Battery packs in our multicopter are pushed home blind, from behind. A pin at each end of a pack has to find its hole and then keep the pack from lifting or shifting sideways.

Datum: the face of the sheet on which the pin stands. That sheet is 2 mm thick at the front and 3 mm at the rear. An M6 x 12 screw comes through it from the far side. The pack's end has a hole 10.8 mm across and 16 mm deep, in nylon.

A pack weighs 23 kg, and two pins share it. Allow for 2 g in any direction across the pin. The packs are changed several times on a flying day. Each aircraft has eight pins, which makes eighty a year.

Each pin takes half of 23 x 9.81 x 2 = 451 N, or 226 N. I turn it from 7075-T6 bar, 10 mm across, which leaves 0.4 mm of play all round in the hole. It is 14 mm long and doesn't reach the hole's end.

The M6 thread goes right through, so the screw bites 10 mm behind the 2 mm sheet and 9 mm behind the 3 mm one. One pin thus fits both places. With the load at half its length, the root sees 226 x 7 = 1.6 N m, or about 19 MPa on the ring round the thread. The strong alloy is there for the thread and for wear.

The last 3 mm taper down to 7.6 mm. The tip can then enter a hole that is up to 1.6 mm off centre, and it leads the pack in.

The model, in CadQuery:

```python
"""Guide pin."""

import cadquery as cq

PIN_D = 10
PIN_L = 14

r = PIN_D / 2
pin = (
    cq.Workplane("XZ")
    .polyline([(3, 0), (r, 0), (r, PIN_L - 3), (r - 1.2, PIN_L), (3, PIN_L)])
    .close()
    .revolve(360, (0, 0, 0), (0, 1, 0))
)

result = pin
```
